- The left tine of a toy forklift. It slides under a small pallet and lifts it.
- Datum: axis of a fixed cross pin, 6 mm in diameter; forward and up are positive.
- The pin carries a sleeve on the fork's inner side and a foam disc of 21 mm diameter on its outer side.
- Carriage plate: 2.5 mm thick, rear face 11.5 mm ahead, lower edge 7.7 mm below. Its slot is 9.7 mm high and 2.8 mm wide, centred 0.1 mm above the datum.
- At the bottom of travel the floor is 28 mm below the datum and the pallet's underside 0.5 mm below it.
- The pallet is 44 mm long. Its middle may lie 44 to 69 mm ahead, and it should sit level.
- Worst load: 10 N down, 69 mm ahead.
- Yellow on the outer side. Fitted by a child without glue.
- Make 30,000 a year.

The tine has to be stiff upright and thin sideways, which is a plate on edge. It is laser cut from 2.5 mm MDF, printed yellow on one face, and cut as a left-hand piece so that the print faces outward.

Pin and carriage plate together stop it from turning. A 23 mm boss surrounds the pin and backs the foam disc. A round tab goes through the plate and takes a rubber ring. The 6.4 mm hole sits 0.2 mm high, so that the pin bears on its bottom edge and the play does not let the tip droop.

The tine's top is level from 33 mm ahead to the tip at 85 mm, and 5.5 mm below the pin. Its underside is 23 mm below, so it clears pallet and floor by 5 mm each. The weakest section slants through the knee, from the corner under the carriage plate to the hollow below the boss. It is 13.2 mm deep and its middle is 5.4 mm ahead of the pin: 10 × 63.6 / 72 = 8.8 N/mm², against about 23 for thin MDF. The shallowest part of the root ahead of the plate is 13.7 mm deep and bears less: 10 × 49.5 / 78 = 6.3 N/mm². Ahead of the root the tine is 17.5 mm deep and tapers to 6.5 mm at the tip.

CAD program (build123d, mm):

```python
"""Left fork. It is drawn with x forward and y up, then mirrored: in the finished piece forward is -x,
the cross pin's axis lies at x = -51, y = 60.5, and the printed outer face is at z = 2.5."""

from build123d import *

T = 2.5
PLAY = 0.3  # of a tab in its slot: 0.1 for the cut and 0.2 for the board's thickness (EN 622-1)
RING_CORD = 2.5
RING_TAB, RING_NECK, RING_TAB_OUT = 9.5, 5.6, 5.5
RING_SEAT = 0.95  # the neck squeezes the ring 0.3 against the board
DOWEL_D = 6
DOWEL_PLAY = 0.4
PIN_X, PIN_Z = 51, 60.5
APRON_X = 62.5
APRON_Z = 52.8
BOSS_R = 11.5
FORK_Z = 37.5
TINE_Z = 55
TINE_X = 136
SEAT_REAR = 84  # the tine is level from here on, 10.6 behind the middle of a pallet that is driven home
TINE_TIP = [(85, FORK_Z, 10), (TINE_X, 48.5, 2), (TINE_X, TINE_Z, 3)]
TINE_ROOT = [(SEAT_REAR, TINE_Z, 4), (76, 52.8, 0.5), (75, 51.2), (70.5, 51.2), (70.5, APRON_Z - PLAY, 1)]


def at(point, angle=0):
    return Location((*point, 0), (0, 0, angle))


def outline(corners):
    with BuildSketch() as shape:
        Polygon(*[corner[:2] for corner in corners], align=None)
        for u, v, *radius in corners:
            if radius:
                fillet(shape.vertices().sort_by_distance((u, v, 0))[0], radius[0])
    return shape.sketch


def both_sides(half):
    """The corners of one half, and their mirror image about v."""
    return half + [(-u, *rest) for u, *rest in reversed(half) if u]


def ring_tab():
    """A round head over a neck, for a rubber ring."""
    with BuildSketch() as shape:
        add(outline(both_sides([(RING_TAB / 2, 0), (RING_TAB / 2, T + RING_TAB_OUT - 0.9, 2.5), (0, T + RING_TAB_OUT + 0.3, 7)])))
        with Locations((0, T + RING_SEAT)), GridLocations(RING_NECK + RING_CORD, 0, 2, 1):
            Circle(RING_CORD / 2, mode=Mode.SUBTRACT)
    return shape.sketch


def make_fork():
    """The cross pin bears on the bottom of its hole, so that the play there does not lower the tine."""
    heel = PIN_X - 0.5
    with BuildPart() as part:
        with BuildSketch() as blank:
            add(outline([(heel, FORK_Z, 5.5), *TINE_TIP, *TINE_ROOT, (APRON_X, APRON_Z - PLAY), (APRON_X, PIN_Z + BOSS_R, 2),
                         (PIN_X, PIN_Z + BOSS_R), (heel, PIN_Z)]))
            with Locations((PIN_X, PIN_Z)):
                Circle(BOSS_R)
            fillet(blank.vertices().sort_by_distance((heel, PIN_Z - BOSS_R, 0))[0], 3)
            with Locations(at((APRON_X, PIN_Z), -90)):
                add(ring_tab())
            with Locations((PIN_X, PIN_Z + DOWEL_PLAY / 2)):
                Circle((DOWEL_D + DOWEL_PLAY) / 2, mode=Mode.SUBTRACT)
        extrude(amount=T)
    return part.part


piece = make_fork()

with BuildPart() as part:
    mirror(piece, about=Plane.YZ)

result = part.part
```
